In a small planetary gear for a robot's wheel, three planets turn on pins that stand out from a carrier. This part ties the pins' free ends together and keeps the planets on.

Measured from the plane of the pins' shoulders:

- Pins: three, evenly spaced on a 21 mm circle. Beyond the shoulder each has an end 3.02 mm in diameter and 1.5 mm long.
- Planets: their end bosses, 10 mm in diameter, stop 0.1 mm short of the plane and may rub lightly.
- Sun gear: 7.3 mm over its teeth, passing through the middle.
- Housing: a round well of 32 mm, whose floor lies 2 mm beyond the plane.

At peak torque each planet loads its pin with 150 N across, half way between carrier and shoulder. The carrier turns at up to 220 rpm, in grease. Yearly need: 80.

A flat ring does this job, so I laser-cut it from 1.5 mm stainless 304. That thickness matches the pins' ends and leaves 0.5 mm to the floor of the well.

The outside is 29 mm, 1.5 mm clear of the well all round, with 2.5 mm of steel outside each pin hole. The middle hole is 10 mm, which clears the sun's teeth by 1.35 mm. Between those two edges the ring covers most of each planet's boss and gives it a face to run against.

A laser can't hold a press fit, so the three holes are reamed to 3 mm in a jig. The pins are 0.02 mm larger and stay in without screws, for which there is no room. The ring hangs on the pins alone, so three equal loads go straight to the carrier and it bears none of them; it only evens out unequal ones. Even if one planet took all 450 N and the ring half of that, 225 N on 3 x 1.5 mm is 50 MPa, well below the 200 MPa or so at which 304 yields. The jig matters more than strength, because hole spacing decides how evenly the planets share the torque.

The part in FreeCAD (millimetres):

```python
"""Wheel planet plate."""

from math import cos, radians, sin

import FreeCAD as App
import Part
from FreeCAD import Vector


def polar(r, angle, start=(0, 0)):
    return start[0] + r * cos(radians(angle)), start[1] + r * sin(radians(angle))


MODULE = 0.5
SUN_TEETH = 12
planet = 30
orbit = MODULE * (SUN_TEETH + planet) / 2
PLANET_ANGLES = (30, 150, 270)
PLATE_T = 1.5
PLATE_RIM = 4
PLATE_HOLE = 10
PIN_END_D = 3


def circle_of(radius, angles, z=0):
    return [Vector(*polar(radius, angle), z) for angle in angles]


plate = Part.makeCylinder(orbit + PLATE_RIM, PLATE_T)
holes = [Part.makeCylinder(PLATE_HOLE / 2, PLATE_T + 2, Vector(0, 0, -1))]
for point in circle_of(orbit, PLANET_ANGLES, -1):
    holes.append(Part.makeCylinder(PIN_END_D / 2, PLATE_T + 2, point))

result = plate.cut(holes)
Part.show(result)
```
